The stainless body tube of a leg has openings along one side. Cover them against rain and carry the sensors that look in.

Datum: centre of the tube's flat, 264 × 33.7 mm; x runs up the leg. A slot 12 mm wide spans x −118 to 74. A window 39 × 18 mm is centred at x 101. The tube offers M4 threads at x ±125, 10.5 mm either side, and a 4 mm dowel hole at x 125.

Two M12 × 1 switches stand at x −111.5 and 67.5. They detect a bronze key passing 1 mm below the flat, with 4 mm range, and must be adjustable. Round each one's axis the flat has a 20 mm pocket, which keeps the tube's steel out of the switch's field. A read head, 36 × 15 × 15 mm, hangs in the window on two M3 screws, 26 mm apart; its 4 mm cable ends in a 10 mm plug. Its zero must not shift with temperature or after removal. The leg also needs an M12 × 1.5 vent above the slot.

Expect −20 to +40 °C. Six a year.

One bar can close both openings and hold every sensor. I mill it from 303 stainless, which expands like the tube, so the read head's zero stays put as the temperature changes.

The bar is 262 × 30 × 10 mm and lies within the flat. It covers the slot with 9 mm a side, the window with 6 mm and the switches' pockets with 5 mm. I bed it in sealant, since four screws at its ends don't press bare steel tight over 250 mm; a little goes under the locknuts and the heads of the read head's screws too. Ten millimetres of thickness gives the M12 threads full grip. The switches screw in or out to set their distance, and locknuts hold them.

Four M4 screws clamp the bar, but their holes have play. A 4 mm dowel, tight in the bar and close to the read head, brings the zero back after removal.

The head hangs on two M3 screws through the bar. Between them an 11 mm hole lets its plug through, and a slit grommet then seals the cable. The vent's thread is at x −52, over the slot, so the same hole serves for greasing the screw.

The part in CadQuery (millimetres):

```python
"""Switch rail."""

import cadquery as cq

CLEAR = {3: 3.4, 4: 4.5, 5: 5.5, 6: 6.6, 8: 9, 10: 11, 16: 17.5}  # ISO 273 medium
SLIP = 0.02  # the dowel's hole is half of this under size, so that the dowel sits tight


def both_sides(*spots):
    return [(side * x, y) for x, y in spots for side in (-1, 1)]


TRIP = 77.5
PISTON_AT = 646
KEY_L = 24
KEY_AT = PISTON_AT + 13
READ_HEAD_AT = 782
READ_HEAD_SCREWS = both_sides((13, 0))
RAIL_AT = 681
RAIL_L = 262
RAIL_W = 30
RAIL_T = 10
RAIL_SCREWS, SENSOR_D = both_sides((125, -10.5), (125, 10.5)), 12
RAIL_DOWEL, RAIL_DOWEL_SPOT = (4, 16), (125, 0)  # fixes the read head's zero to the tube; the rail is of the tube's kind of steel, and grows as it does
SWITCH_SPOTS = [(KEY_AT - RAIL_AT + side * (TRIP + KEY_L / 2), 0) for side in (-1, 1)]  # a switch trips as the key's end reaches its axis; screwing it in or out trims that
VENT_SPOT = (-52, 0)
READ_HEAD_SPOT = (READ_HEAD_AT - RAIL_AT, 0)
GROMMET_D = 11  # passes the read head's plug


def make_switch_rail():
    return (
        cq.Workplane("XY")
        .box(RAIL_L, RAIL_W, RAIL_T, centered=(True, True, False))
        .faces(">Z")
        .workplane(origin=(0, 0, RAIL_T))
        .pushPoints(RAIL_SCREWS)
        .hole(CLEAR[4])
        .pushPoints(SWITCH_SPOTS)
        .hole(SENSOR_D)
        .pushPoints([VENT_SPOT])
        .hole(12)
        .pushPoints([READ_HEAD_SPOT])
        .hole(GROMMET_D)
        .pushPoints([(READ_HEAD_SPOT[0] + x, y) for x, y in READ_HEAD_SCREWS])
        .hole(CLEAR[3])
        .pushPoints([RAIL_DOWEL_SPOT])
        .hole(RAIL_DOWEL[0] - SLIP / 2)
    )


result = make_switch_rail()
```
